The last moving link of a robot wrist: it swings about y and carries the reducer that turns the tool about z. Origin where the axes cross; mitre gears 21.3 mm wide mesh there in grease, which must be renewable through M6 plugs.

- +y: reducer output, 56 mm across, face at y = 23, four M6 threads on a 27 mm circle for class 12.9 screws, bolted dry. Its fixed case, 72 mm across, begins at y = 27.
- -y: a 40 mm hollow journal, its inner end at y = -20, must be held from turning.
- +z: tool reducer seated at z = 88, with a 44 mm pilot 4 mm long, a 70 mm flange and twelve M3 screws on a 62 mm circle. Its input shaft runs in a 608 bearing (22 x 7) starting at z = 24.

Fork cheeks stand at y = ±36, with a 58 mm radius about y, and run straight back from it, at least 56 mm to each side. The fork's root begins 52 mm behind the origin. At zero swing its nose has a 28 mm radius about z = -80, and each flank a hollow of 8.5 mm radius about x = ±37, z = -79. Swing is ±135°. Peak torque is 73 N m about y, 39 about z. A 4 mm gauge pin marks zero. 60 a year.

All seats belong to two crossing axes, so I turn and bore a 6061-T6 blank along z, then mill and bore it along y from both sides.

The hub is 62 mm wide with a 31 mm radius, which clears the fork's root by 21 mm at zero swing. Its corners at z = 35 reach 47 mm from the axis, and at full swing pass the root by 5 mm. It spans y = -34 to 26: 2 mm short of one cheek, and a 3 mm recess centres the reducer's output on the other side, where the hub stops 1 mm short of the reducer's case. A 38 mm pocket from -y holds the gears and just admits four M6 heads on their 27 mm circle. The pocket ends at y = 19, and they clamp through a hardened steel disc on its 4 mm floor, 37.5 mm across and 2 mm thick with four 6.6 mm holes. At 17.5 kN each and a friction of 0.15 they hold 142 N m. On the bare floor their heads would press with about 395 MPa, and 6061-T6 yields at about 275: they would sink in and the joint would loosen. The disc spreads the force at 30° as far as its rim allows, which brings the pressure on the aluminium to about 220 MPa.

The neck is 52 mm, to pass between the cheeks, with a 26 mm bore. At 73 N m its stress is about 6 MPa. It widens to the 70 mm flange only at z = 79, beyond the cheeks' radius. At full swing the neck passes the root's nose by 2.6 mm and the flange's edge passes the hollow by 2.4 mm; the flange then dips between the cheeks' straight parts, 1 mm from each.

The journal enters a 40 mm seat 14 mm deep, locked by an M5 set screw. Grease plugs face each other on the hub's flanks, and the gauge pin's seat is in the neck.

The model, in build123d:

```python
"""Hand."""

from math import asin, atan2, cos, degrees, hypot, radians, sin
from build123d import *

def polar(r, angle, centre=(0, 0)):
    return centre[0] + r * cos(radians(angle)), centre[1] + r * sin(radians(angle))


def circle(d, count, first=0, centre=(0, 0)):
    return [polar(d / 2, first + 360 * k / count, centre) for k in range(count)]


PITCH = {3: 0.5, 4: 0.7, 5: 0.8, 6: 1, 8: 1.25, 10: 1.5, 12: 1.75, 16: 2, 20: 1.5, 25: 1.5}  # M20 and M25 are gland threads
TAP_DRILL = {3: 2.5, 4: 3.3, 5: 4.2, 6: 5, 8: 6.8, 10: 8.5, 12: 10.2, 16: 14, 20: 18.5, 25: 23.5}
CLEAR = {3: 3.4, 4: 4.5, 5: 5.5, 6: 6.6, 8: 9, 10: 11, 12: 13.5, 16: 17.5, 20: 22}
BEARINGS = {"MR128": (8, 12, 3.5), "688": (8, 16, 5), "608": (8, 22, 7), "6803": (17, 26, 5), "6808": (40, 52, 7), "6012": (60, 95, 18)}
BOND = 0.02
SET_SCREW = (5, 6)
SHOULDER = (250, 700)
UPPER_ARM = 630
ELBOW_OFFSET = 200
FOREARM = 815
OUTPUT_RECESS = 3  # each link is centred on its reducer's output
GEAR_CASE = 54
FOOT_HEIGHT = 283
RING_D = 340
WAIST_SEAT = FOOT_HEIGHT + GEAR_CASE
NECK_TOP = WAIST_SEAT + 3
CAROUSEL_Y = (-178, 130)
ZERO_NOTCH_Z = NECK_TOP + 12
ZERO_NOTCH_DEPTH = 3
UPPER_SIDE = [(0, 0, 135), (330, -690, -600), (UPPER_ARM, 0, 88), (330, 690, -600)]
ELBOW_Y = (-120, 112)
BARREL_END = 226
ROLL_SEAT = 196
ROLL_FACE = 22
FOREARM_START, WRIST_BACK = ROLL_SEAT + ROLL_FACE - OUTPUT_RECESS, -115
FOREARM_END = FOREARM + WRIST_BACK
FOREARM_ROWS = [(FOREARM_START, 67, 67, 66, 0), (652, 61, 59, 50, 0), (662, 72, 62, 33, 6), (669, 75, 63, 30, 7), (FOREARM_END, 75, 63, 30, 7)]
TRUNNION_SCREW_Y = -27
CHEEK_R = 58
HAND_BEARING = 24
BEND_OUTPUT = 56
BEND_FACE = 23
BEND_OUT_HOLES = circle(27, 4, 45)
HAND_Y, HAND_FLOOR, HAND_HUB, HAND_BLANK, HAND_NECK, HAND_NECK_X, HAND_END = (-34, BEND_FACE + OUTPUT_RECESS), 17, 31, 94, 52, (35, 79), 88
HEAD_DISC = 2  # thickness of the hardened disc in the pocket; the screw heads bear on it at HAND_FLOOR
WRIST_PLUG = 6
WRIST_PORTS = {
    "Wrist root": [("+Y", 30, (-90, 24), 14), ("-Y", -30, (-90, -24), 14)],
    "Gear cheek": [("+Y", CHEEK_R - 1, (-58, 73), 34), ("-Y", -CHEEK_R, (-8, 73), 15)],
    "Hand": [("+X", HAND_HUB, (-8, 4), 18), ("-X", -HAND_HUB, (-8, 4), 18)],
}
TWIST_FLANGE = 70
TWIST_PILOT = 44
TWIST_CASE_HOLES = circle(62, 12, 15)
TOOL_FLANGE = 63
GAUGE_PIN, GAUGE_DEPTH = 4, 6
GAUGE_SEATS = {
    "Waist ring": [("-Y", -RING_D / 2, (0, -12))],
    "Carousel": [("-Y", ZERO_NOTCH_DEPTH - RING_D / 2, (0, ZERO_NOTCH_Z)), ("+Y", CAROUSEL_Y[1], (SHOULDER[0] + GAUGE_PIN, SHOULDER[1] - 147))],
    "Upper arm": [("-X", -UPPER_SIDE[0][2], (165, 0)), ("+X", UPPER_ARM + UPPER_SIDE[2][2], (165, 0))],
    "Elbow housing": [("+Y", ELBOW_Y[1], (GAUGE_PIN, 98)), ("+X", BARREL_END, (GAUGE_PIN, ELBOW_OFFSET + 86))],
    "Forearm": [("+Z", FOREARM_ROWS[0][2], (BARREL_END + 8, 0))],
    "Belt cheek": [("+X", CHEEK_R, (GAUGE_PIN, 46))],
    "Hand": [("-Y", -HAND_NECK / 2, (0, CHEEK_R + 10))],
    "Tool flange": [("-Y", -TOOL_FLANGE / 2, (0, -8))],
}
CUT = Mode.SUBTRACT
WAYS = {"+X": (1, 0, 0), "-X": (-1, 0, 0), "+Y": (0, 1, 0), "-Y": (0, -1, 0), "+Z": (0, 0, 1), "-Z": (0, 0, -1)}
CENTRE = [(0, 0)]
ON_BASE = (Align.CENTER, Align.CENTER, Align.MIN)
UNDER_FACE = (Align.CENTER, Align.CENTER, Align.MAX)


def across(axis, level):
    return {"X": Plane.YZ.offset(level), "Y": Plane.XZ.offset(-level), "Z": Plane.XY.offset(level)}[axis]


def spots(side, level, points=CENTRE):
    """Places on the face that looks toward side, each with its z out of the face."""
    plane = across(side[1], level)
    return [Plane(plane.from_local_coords(tuple(p[:2])), plane.x_dir, WAYS[side]).location for p in points]


def band(circles, grow=0):
    """The outline that runs anticlockwise round circles (u, v, r); a negative radius is a hollow."""
    circles = [(u, v, r + grow) for u, v, r in circles]
    pairs = list(zip(circles, circles[1:] + circles[:1]))
    normals = [degrees(atan2(b[1] - a[1], b[0] - a[0]) + asin((a[2] - b[2]) / hypot(b[0] - a[0], b[1] - a[1]))) - 90 for a, b in pairs]
    with BuildSketch() as sketch:
        with BuildLine():
            for k, (a, b) in enumerate(pairs):
                before, after = normals[k - 1], normals[k]
                sweep = (after - before) % 360 - (360 if a[2] < 0 else 0)
                ThreePointArc(*(polar(a[2], before + sweep * f, a) for f in (0, 0.5, 1)))
                Line(polar(a[2], after, a), polar(b[2], after, b))
        make_face()
    return sketch.sketch


def polygon(points):
    with BuildSketch() as sketch:
        with BuildLine():
            Polyline(*points, close=True)
        make_face()
    return sketch.sketch


def prism(sketch, start, end, axis="Z", mode=Mode.ADD):
    extrude(across(axis, start) * sketch, end - start, dir=WAYS["+" + axis], mode=mode)


def rod(d, start, end, axis="Z", at=CENTRE, mode=Mode.ADD):
    with Locations(*spots("+" + axis, min(start, end), at)):
        Cylinder(d / 2, abs(end - start), align=ON_BASE, mode=mode)


def bore(d, start, end, axis="Z", at=CENTRE):
    rod(d, start, end, axis, at, CUT)


def drill(places, d, depth):
    with Locations(*places):
        Cylinder(d / 2, depth, align=UNDER_FACE, mode=CUT)


def seat(places, d, depth, lead=0.5):
    """A fitting bore with a lead-in chamfer."""
    drill(places, d, depth)
    with Locations(*places):
        Cone(d / 2, d / 2 + lead, lead, align=UNDER_FACE, mode=CUT)


def tap(places, m, depth, blind=True):
    drill(places, m, depth)
    if blind:
        drill(places, TAP_DRILL[m], depth + 2 * PITCH[m])


def turned(outside, inside=(), edge=0.5, axis="Z", at=(0, 0), mode=Mode.ADD):
    """A body of revolution from steps (d, from, to) in rising order, with its outer edges chamfered."""
    inside = inside or [(0, outside[0][1], outside[-1][2])]
    points = [Vector(d / 2, z) for d, *ends in outside for z in ends] + [Vector(d / 2, z) for d, *ends in inside for z in ends][::-1]
    profile = []
    for a, p, b in zip(points[-1:] + points, points, points[1:] + points[:1]):
        sharp = edge and p.X > 0 and (p - a).cross(b - p).Z > 0 and min((p - a).length, (b - p).length) > 2.2 * edge
        profile += [p + (q - p).normalized() * edge for q in (a, b)] if sharp else [p]
    place = spots("+" + axis, 0, [at])[0]
    revolve(place * (Plane.XZ * polygon(profile)), Axis(place.position, WAYS["+" + axis]), mode=mode)


def gauge_places(name):
    return [spots(side, level, [at])[0] for side, level, at in GAUGE_SEATS.get(name, ())]


def gauge_seats(name):
    drill(gauge_places(name), GAUGE_PIN, GAUGE_DEPTH)


def port_places(name):
    """Each with the depth of its drilling and of its thread."""
    return [(spots(side, level, [at])[0], depth, min(depth - 2, 16)) for side, level, at, depth in WRIST_PORTS[name]]


def grease_ports(name):
    for at, depth, thread in port_places(name):
        tap([at], WRIST_PLUG, thread, blind=False)
        drill([at], TAP_DRILL[WRIST_PLUG], depth)


def ring_seat(number):
    return BEARINGS[number][1] + BOND


def hand_blank():
    with BuildPart() as blank:
        turned([(HAND_BLANK, -HAND_HUB - 1, HAND_NECK_X[0]), (HAND_NECK, *HAND_NECK_X), (TWIST_FLANGE, HAND_NECK_X[1], HAND_END)],
               [(0, -HAND_HUB - 1, 12), (18, 12, HAND_BEARING), (ring_seat("608"), HAND_BEARING, 33), (26, 33, HAND_END - 5), (TWIST_PILOT, HAND_END - 5, HAND_END)], edge=0)
        seat(spots("+Z", HAND_END), TWIST_PILOT, 5)
    return blank.part


with BuildPart() as hand:
    add(hand_blank())
    with BuildPart(mode=Mode.INTERSECT):
        prism(band([(0, 0, HAND_HUB), (0, HAND_NECK_X[0], HAND_HUB)]), *HAND_Y, "Y")
        rod(HAND_BLANK, HAND_NECK_X[0] + 1, HAND_END)
    seat(spots("+Y", HAND_Y[1]), BEND_OUTPUT, OUTPUT_RECESS)
    seat(spots("-Y", HAND_Y[0]), 40, -HAND_Y[0] - 20)
    bore(38, HAND_Y[0], HAND_FLOOR + HEAD_DISC, "Y")
    grease_ports("Hand")
    bore(CLEAR[6], 0, BEND_FACE, "Y", BEND_OUT_HOLES)
    tap(spots("+Z", HAND_END, TWIST_CASE_HOLES), 3, HAND_END - HAND_NECK_X[1], blind=False)
    tap(spots("+X", HAND_HUB, [(TRUNNION_SCREW_Y, 0)]), SET_SCREW[0], HAND_HUB, blind=False)
    gauge_seats("Hand")

result = hand.part
```
